- Job: carries the turning table of a glass press and is the pivot for the sector that steps it. Heights are from the machined deck; radii are from the table's axis.
- Deck: has a locating recess, 150 mm across and 4 mm deep.
- Column: a 109.9 mm ground bar stands on the axis and passes right through.
- Sector: its bronze bush has a 220 mm bore from 105 to 160 mm. The bush's flange, 270 mm across, rests at 105 mm and swings 30°.
- Bearing carrier: sits at 220 mm; its 220 mm skirt reaches down to 160.5 mm.
- Load: 10 kN down from the table, and up to 5.5 kN sideways from the sector.
- Room: radius 230 mm up to 40 mm high, 180 mm above that.
- Oil and glass chips about.
- Ten a year.

Everything here is round about one axis, so I turn it from continuously cast iron bar; ten a year don't repay a pattern. Iron also runs well against the sector's bronze.

A 149.9 mm spigot, 3 mm long, finds the deck's recess. The flange is 420 mm across and 28 mm thick, with six M16 bolts on a 370 mm circle. Above it the body tapers from 330 to 270 mm and ends in a shoulder at 105 mm, as wide as the bush's flange that rests on it.

From there a 219.9 mm journal runs to the top at 220 mm. It serves both the sector's bush and the bearing carrier's skirt, so one cut makes both seats concentric. The side load averages only 5,500 / (220 × 55) = 0.45 MPa on the bush. The 110 mm bore leaves a 55 mm wall, enough for four M12 threads in the top face to hold the carrier.

The model, in CadQuery:

```python
"""Pedestal."""

import cadquery as cq

THREADS = {12: (1.75, 10.2)}
CLEAR = {16: 17.5}
SEAT = 4  # depth of the recesses that locate posts
RUN = 0.1
BASE_TOP = 180
PEDESTAL_D, PEDESTAL_BOLT_R, JOURNAL_D, JOURNAL_Z, PEDESTAL_TOP = 420, 185, 220, 285, 400
RACE_BOLT_R = 85
COLUMN_D = 110
EDGE = 0.8  # lead-in chamfers

shoulder, top, journal = JOURNAL_Z - BASE_TOP, PEDESTAL_TOP - BASE_TOP, (JOURNAL_D - RUN) / 2
spigot = (COLUMN_D + 40 - RUN) / 2
bore, rim = COLUMN_D / 2, PEDESTAL_D / 2
pitch, core = THREADS[12]

# Half the section, as (radius, z)
profile = [
    (bore + EDGE, 1 - SEAT),
    (spigot - EDGE, 1 - SEAT),
    (spigot, 1 - SEAT + EDGE),
    (spigot, 0),
    (rim - EDGE, 0),
    (rim, EDGE),
    (rim, 28 - 3),
    (rim - 3, 28),
    (165, 28),
    (135, 60),
    (135, shoulder - EDGE),
    (135 - EDGE, shoulder),
    (journal, shoulder),
    (journal, top - EDGE),
    (journal - EDGE, top),
    (bore + EDGE, top),
    (bore, top - EDGE),
    (bore, 1 - SEAT + EDGE),
]

pedestal = cq.Workplane("XZ").polyline(profile).close().revolve(360, (0, 0, 0), (0, 1, 0))

# Bolt holes through the flange
pedestal = pedestal.cut(
    cq.Workplane("XY", origin=(0, 0, 28))
    .polarArray(PEDESTAL_BOLT_R, 0, 360, 6)
    .circle(CLEAR[16] / 2)
    .extrude(-28)
)

# Tapped holes in the top
for d, depth in ((12, 24), (core, 24 + 2 * pitch)):
    pedestal = pedestal.cut(
        cq.Workplane("XY", origin=(0, 0, top))
        .polarArray(RACE_BOLT_R, 0, 360, 4)
        .circle(d / 2)
        .extrude(-depth)
    )

result = pedestal
```
